Each landing leg of a cargo drone is screwed up against the floor of a sheet-metal trough. The thin floor can't hold it alone, so a part inside must lead the load into the side wall.

Datum: midway between the leg's two M6 screws, on top of the floor; x along the wall, z up.
- Screws come up through the floor at x ±31, 9.5 mm from the wall's inner face.
- Floor and wall: aluminium, 1.5 mm thick, with an inside bend radius of 2 mm.
- A battery tray lies 44 mm above the floor.
- Worst landing: 1.7 kN upward, and 860 N of drag along x, which brings 440 N m about the axis across the wall.
- It stays in place for the aircraft's life, in damp air.
- 400 are needed a year.

The moment matters more than the lift: 440 N m across screws 62 mm apart is 7.1 kN on one screw. The foot is therefore 8 mm thick, which also gives the M6 threads their length.

The wall is only 1.5 mm thick, so the load must be spread along it. A 4 mm web, 190 long and 41.5 high, has eight 4.1 mm rivet holes at x ±62 and ±85, in two rows. The outermost rivet takes about 0.83 kN from the moment and 0.21 kN from the lift. With the drag that is nearly 1.1 kN, or some 170 MPa of bearing stress in the wall.

An angle has one section throughout, so it is extruded in 6061 and sawn. The foot is milled back to 84 mm, since only the screws need it. A chamfered heel clears the trough's bend.

The part in CadQuery (millimetres):

```python
"""Leg bracket. Its long web spreads a leg's drag along the trough's wall: 440 N m and 1.7 kN of lift put 1.0 kN on a rivet, where the wall yields at 1.6."""

import cadquery as cq

BOTH = (1, -1)
SHEET = 1.5
TROUGH_Y = 105
BRACKET_TOE = 8.5
BRACKET_FOOT = 8
LEG_BRACKET_L, LEG_BRACKET_H, LEG_BRACKET_T, LEG_BRACKET_FOOT_L, LEG_RIVET_X, LEG_RIVET_Z = 190, 41.5, 4, 84, (85, 62), (12, 33)
RIVET_HOLE = 4.1
LEG_BOLT = (31, 94)
WALL_Y = TROUGH_Y - SHEET


def mirrored(points):
    """The points, and their images on the other side of x = 0."""
    return [(s * p[0], *p[1:]) for p in points for s in (BOTH if p[0] else (1,))]


LEG_RIVET_AT = mirrored([(x, z) for x in LEG_RIVET_X for z in LEG_RIVET_Z])


def bracket_section(y, height, web):
    """An angle about a screw that stands at y, with its web on the trough's wall and its heel clear of the bend."""
    back = WALL_Y - y
    return [
        (-BRACKET_TOE, 0), (back - 2.5, 0), (back, 2.5), (back, height), (back - web, height),
        (back - web, BRACKET_FOOT + 1), (back - web - 1, BRACKET_FOOT), (-BRACKET_TOE, BRACKET_FOOT)]


LEG_BRACKET_BACK, LEG_BRACKET_SECTION = WALL_Y - LEG_BOLT[1], bracket_section(LEG_BOLT[1], LEG_BRACKET_H, LEG_BRACKET_T)

foot_ends = (
    cq.Workplane("XY")
    .pushPoints(mirrored([((LEG_BRACKET_L + LEG_BRACKET_FOOT_L) / 2, LEG_BRACKET_BACK - LEG_BRACKET_T - LEG_BRACKET_H / 2)]))
    .box(LEG_BRACKET_L, LEG_BRACKET_H, LEG_BRACKET_H, centered=(True, True, False))
    .edges("|Z")
    .fillet(5)
)
bolt_holes = cq.Workplane("XY").pushPoints(mirrored([(LEG_BOLT[0], 0)])).circle(6 / 2).extrude(BRACKET_FOOT + 1)
rivet_holes = cq.Workplane("XZ").pushPoints(LEG_RIVET_AT).circle(RIVET_HOLE / 2).extrude(-LEG_BRACKET_BACK)

result = (
    cq.Workplane("YZ")
    .polyline(LEG_BRACKET_SECTION)
    .close()
    .extrude(LEG_BRACKET_L / 2, both=True)
    .cut(foot_ends)
    .cut(bolt_holes)
    .cut(rivet_holes)
)
```
